- Joins the keel of a prosthetic foot to its ankle joint.
- Datum: ankle axis; x forward along the keel, z up.
- Ankle pin: runs in two flanged bushes, 12 mm outside, flange 18 x 1 mm, one pressed in from each side.
- Link pin at x = 26.5, z = −2.7: the same with bushes of 10 mm, flange 15 x 1 mm. Each bush has a 1 mm bend under its flange.
- All of it rocks through 17° in a fork 21.2 mm wide, whose roof is 16 mm above the axis. Above the link pin, keep within 9 mm of its axis.
- Keel: flat face at z = −13.6, bolted from below with M6 at x = −10.3 and M8 at x = 13.7, entering 9.9 mm.
- Forefoot load: 7.8 kN up at the ankle pin, 9.3 kN down at the link pin. Heel strike: 2.3 kN up at the link pin.
- Fresh water, sweat. 1,500 a year; no forging or casting tools.

Both pins and the keel face need accurate relations, so the piece is milled all over from a blank that is laser cut from plate. I choose grade 2 titanium because it stays bare in water; on aluminium a coating would change the reamed bush seats.

It is 19 mm wide. With two flanges that makes 21 mm, and leaves 0.1 mm a side in the fork. The seats are reamed to 12 and 10 mm, and chamfered 1.2 mm to clear the bushes' bends.

The foot runs from x = −17.5 to 42. Both bolts stand beside the pivot bore, which lets their threads go 12 mm deep. I leave the M6 bolt out of the sums. At the M8 hole, 7.8 kN × 13.7 mm is 107 N m, on about 7,400 mm⁴, or 150 MPa at the bottom edge against a yield of about 275. The worst section is at the link pin. There the keel bears on the front edge, at x = 42, with (7.8 × 13.7 + 9.3 × 12.8) / 28.3 = 8.0 kN. Times 15.5 mm that is 124 N m, on about 7,100 mm⁴, or nearly 200 MPa of compression at the top edge, still under yield. Over the link pin only about 2 mm of metal is left. This bending compresses it, but the pin itself pushes on it only at heel strike, since the big force pushes down into 5.9 mm. Upper edges are rounded by 2 mm.

CAD program (OpenSCAD, mm):

```openscad
/* Base. */

$fn = 96;

CRANK = [26.5, -2.7];  // link pin, x and z from the ankle axis
BASE_W = 19;
BASE_DROP = 13.6;
BASE_EDGE = 2;
// x, z and corner radius
BASE_SIDE = [
    [-17.5, -BASE_DROP, 0], [-17.5, 3, 11], [-2, 12.5, 10], [13, 5, 8],
    [29.5, 5, 8], [42, -10.5, 3], [42, -BASE_DROP, 0]
];
PIVOT_BUSH_D = 12;
LINK_BUSH_D = 10;
SEAT_CHAMFER = 1.2;
BOLTS = [[-10.3, 6, 1], [13.7, 8, 1.25]];  // rear and front: x, diameter, pitch
BOLT_L = 20;
WASHER_PROUD = 0.6;
KEEL_T = 9.5;
EDGE_STEPS = 16;
eps = 0.01;

function heading(a, b) = atan2(b[1] - a[1], b[0] - a[0]);
function normal(a) = [-sin(a), cos(a)];

// One rounded corner, from heading a0 to a1, moved inwards by inset.
function corner_arc(c, a0, a1, inset) =
    let (
        side = sign(a0 - a1),
        centre = [c[0], c[1]] - side * c[2] / cos((a1 - a0) / 2) * normal((a0 + a1) / 2),
        steps = ceil(abs(a1 - a0) * $fn / 360)
    )
    [for (k = [0:steps]) centre + (side * c[2] - inset) * normal(a0 + (a1 - a0) * k / steps)];

// The side outline moved inwards by inset, with the sole left at its height.
function rounded_outline(corners, inset) =
    let (last = len(corners) - 1)
    [
        [corners[0][0] + inset, corners[0][1]],
        for (i = [1:last - 1])
            each corner_arc(corners[i], heading(corners[i - 1], corners[i]),
                            heading(corners[i], corners[i + 1]), inset),
        [corners[last][0] - inset, corners[last][1]]
    ];

// The block across y, with all its side edges rounded except those at the sole.
module body() {
    // y and inset of each section
    sections = [
        for (side = [-1, 1], k = [0:EDGE_STEPS])
            let (a = 90 * (side < 0 ? EDGE_STEPS - k : k) / EDGE_STEPS)
            [side * (BASE_W / 2 - BASE_EDGE + BASE_EDGE * sin(a)), BASE_EDGE * (1 - cos(a))]
    ];
    n = len(rounded_outline(BASE_SIDE, 0));
    m = len(sections);
    polyhedron(
        points = [for (s = sections) for (p = rounded_outline(BASE_SIDE, s[1])) [p[0], s[0], p[1]]],
        faces = [
            [for (i = [0:n - 1]) i],
            for (k = [0:m - 2], i = [0:n - 1])
                let (j = (i + 1) % n)
                [k * n + j, k * n + i, (k + 1) * n + i, (k + 1) * n + j],
            [for (i = [n - 1:-1:0]) (m - 1) * n + i]
        ],
        convexity = 6
    );
}

function drill_point(d, angle = 118) = d / 2 / tan(angle / 2);

// A tapped hole from z = 0 up, with its core drilled deeper.
module tapped_hole(d, pitch, depth) {
    core = d - pitch;
    bottom = depth + 2 * pitch;
    rotate_extrude()
        polygon([
            [0, -eps], [d / 2, -eps], [d / 2, depth], [core / 2, depth],
            [core / 2, bottom], [0, bottom + drill_point(core)]
        ]);
}

// A bore across the lug, chamfered at both mouths.
module bush_seat(d) {
    r = d / 2;
    h = BASE_W / 2;
    mouth = r + SEAT_CHAMFER + eps;
    rotate([90, 0, 0])
        rotate_extrude()
            polygon([
                [0, -h - eps], [mouth, -h - eps], [r, -h + SEAT_CHAMFER],
                [r, h - SEAT_CHAMFER], [mouth, h + eps], [0, h + eps]
            ]);
}

function bolt_tap_depth(pitch) = BOLT_L - KEEL_T - WASHER_PROUD + 2 * pitch;

difference() {
    body();
    bush_seat(PIVOT_BUSH_D);
    translate([CRANK[0], 0, CRANK[1]])
        bush_seat(LINK_BUSH_D);
    for (b = BOLTS)
        translate([b[0], 0, -BASE_DROP])
            tapped_hole(b[1], b[2], bolt_tap_depth(b[2]));
}
```
